A welding torch's collision mount must come off the robot whole and return to the same place. This adapter stays on the robot's flange and receives it. Origin on the flange's face, forward positive, angles round its axis.

Behind: a 50 h8 pilot, four M6 threads on 40 mm at 45° and every 90°, and a 6 H7 pin hole at 90° on 20 mm radius. The wrist's rim, 70 mm across, ends 8 mm behind the face and has a 5 mm gauge slot at 180°.

In front: the mount is 70 mm across, with its rear edge at −1 mm. It has a 58 mm bore, 8 mm deep, a 6 mm pin hole in line with the flange's, and three M5 cone-point screws at 50, 170 and 290°, 4 mm ahead of its rear edge. A small cable plug needs 25 mm free in the middle.

The joint carries 4 kg and up to 30 N m from a knocked torch. Spatter, dust. 300 a year.

Nearly every surface is round about one axis, so the part is turned. C45 steel is chosen because three cone points press into its rim each time the mount is fitted.

At the back a 50.04 mm recess, 6 mm deep, drops over the flange's pilot and leaves 2 mm to the wrist's rim. In front a spigot of 57.92 mm enters the mount's bore. It is 7.7 mm long, 0.3 mm short of the bore's floor, so that the mount seats on the 70 mm shoulder and nowhere else.

The conical sinks for the lock screws lie 0.3 mm behind the screws' own line. Tightening therefore draws the mount back against the shoulder.

One pin, pressed into a reamed hole, sets the angle for flange and mount alike. The four M6 screws have button heads, 3.3 mm high, sunk by 3.4 mm; ordinary cap heads, 6 mm high, would hold the mount off its shoulder. The 25 mm bore is left for the plug. A slot 5 mm wide and 3 mm deep in the rear rim takes the gauge. Nickel plating keeps the fits from rusting.

The model, in CadQuery:

```python
"""Mount adapter. z runs forward along the flange's axis; the flange's face, the brief's origin, is at z = 88."""

import math
import cadquery as cq

FLANGE_OUT = 88
SLIP = 0.04
DOWEL_GRIP = 0.02
ZERO_KEY = 5
ZERO_DEEP = 3
MOUNT_D, FLANGE_D = 70, 50
MOUNT_REAR = 82
MOUNT_SEAM = 87
ADAPTER_D = 58
ADAPTER_END = 94.7
BORE_D = 25
EDGE = 0.5  # chamfer
LOCK_X = 91
LOCK_DRAW = 0.3
LOCK_ANGLES = (50, 170, 290)

mount_r = MOUNT_D / 2
adapter_r = ADAPTER_D / 2 - SLIP
seat_r = (FLANGE_D + SLIP) / 2
bore_r = BORE_D / 2

# The turned piece, with its square outer edges broken
adapter = (
    cq.Workplane("XZ")
    .polyline([
        (mount_r - EDGE, MOUNT_REAR),
        (mount_r, MOUNT_REAR + EDGE),
        (mount_r, MOUNT_SEAM - EDGE),
        (mount_r - EDGE, MOUNT_SEAM),
        (adapter_r, MOUNT_SEAM),
        (adapter_r, ADAPTER_END - EDGE),
        (adapter_r - EDGE, ADAPTER_END),
        (bore_r + EDGE, ADAPTER_END),
        (bore_r, ADAPTER_END - EDGE),
        (bore_r, FLANGE_OUT + EDGE),
        (bore_r + EDGE, FLANGE_OUT),
        (seat_r, FLANGE_OUT),
        (seat_r, MOUNT_REAR + EDGE),
        (seat_r + EDGE, MOUNT_REAR),
    ])
    .close()
    .revolve(360, (0, 0), (0, 1))
)

# Tool screws and dowel
front = cq.Workplane("XY", origin=(0, 0, ADAPTER_END))
adapter = adapter.copyWorkplane(front).polarArray(20, 45, 360, 4).cboreHole(6.6, 11, 3.4)
adapter = adapter.copyWorkplane(front).pushPoints([(0, 20)]).hole(6 - DOWEL_GRIP)

# Zero slot
zero_slot = (
    cq.Workplane("XY", origin=(2 - mount_r, 0, MOUNT_REAR))
    .rect(12, ZERO_KEY)
    .extrude(ZERO_DEEP)
    .edges("|Z")
    .fillet(ZERO_KEY / 2 - 0.1)
)
adapter = adapter.cut(zero_slot)

# Sinks for the lock screws
for angle in LOCK_ANGLES:
    c, s = math.cos(math.radians(angle)), math.sin(math.radians(angle))
    side = cq.Plane(
        origin=(ADAPTER_D / 2 * c, ADAPTER_D / 2 * s, LOCK_X - LOCK_DRAW),
        xDir=(-s, c, 0),
        normal=(c, s, 0),
    )
    adapter = adapter.copyWorkplane(cq.Workplane(side)).pushPoints([(0, 0)]).cskHole(1.5, 5, 90, depth=3)

result = adapter
```
